A robot's bridge hangs under two ball-rail carriages, one at each end. We need a distance piece between carriage and bridge.

Datum is the carriage's mounting face, which looks down.

- The carriage has M3 threads, 5.5 mm deep, at ±10 mm along the rail and ±12.5 mm across.
- The bridge below is a 6 mm flange with the same hole pattern.
- Motors on the bridge's tool head stand 22 mm above the bridge's top face. As the head travels, they pass under the rails and their end stops, whose undersides lie 5 mm above the datum. They must not touch.
- Load: up to 70 N hanging, and a share of 126 N of drive force along the rail.

Dry indoor air. At four to a cabinet, that makes 1,000 a year.

Height is the one size that matters. The motors need 22 - 5 = 17 mm before they clear the end stops; 20 mm leaves 3 mm of air.

A solid aluminium block does this with the fewest operations. It is sawn from 35 x 20 mm bar to 32 mm, drilled and anodised. The two seats are the bar's own faces, so the saw cuts affect neither height nor parallelism.

Four plain 3.4 mm holes let long M3 screws pass from the bridge into the carriage and clamp all three together, so the block needs no threads. The 35 mm width leaves 3.3 mm of metal outside the holes across the rail, and the 32 mm length leaves 4.3 mm along it. The loads are small for a solid section of this size.

The part in CadQuery (millimetres):

```python
"""Riser, drawn upside down: z = 0 is the rail's seat on its beam, and z runs downward as fitted. The carriage's mounting face, the datum, is at z = 16."""

import cadquery as cq

RISER = (32, 35, 20)  # between each X carriage and its bridge, so that the heads' motors pass under the rails
RAILS = {  # miniature ball rails: carriage: top, holes along and across
    15: dict(top=16, along=20, across=25),
}
CLEARANCE = {3: 3.4}

w, l, h = RISER
rail = RAILS[15]

riser = (
    cq.Workplane("XY", origin=(0, 0, rail["top"]))
    .rect(w, l)
    .extrude(h)
    # Clearance holes for the carriage's screws.
    .faces(">Z")
    .workplane(origin=(0, 0, 0))
    .rarray(rail["along"], rail["across"], 2, 2)
    .hole(CLEARANCE[3])
)

result = riser
```
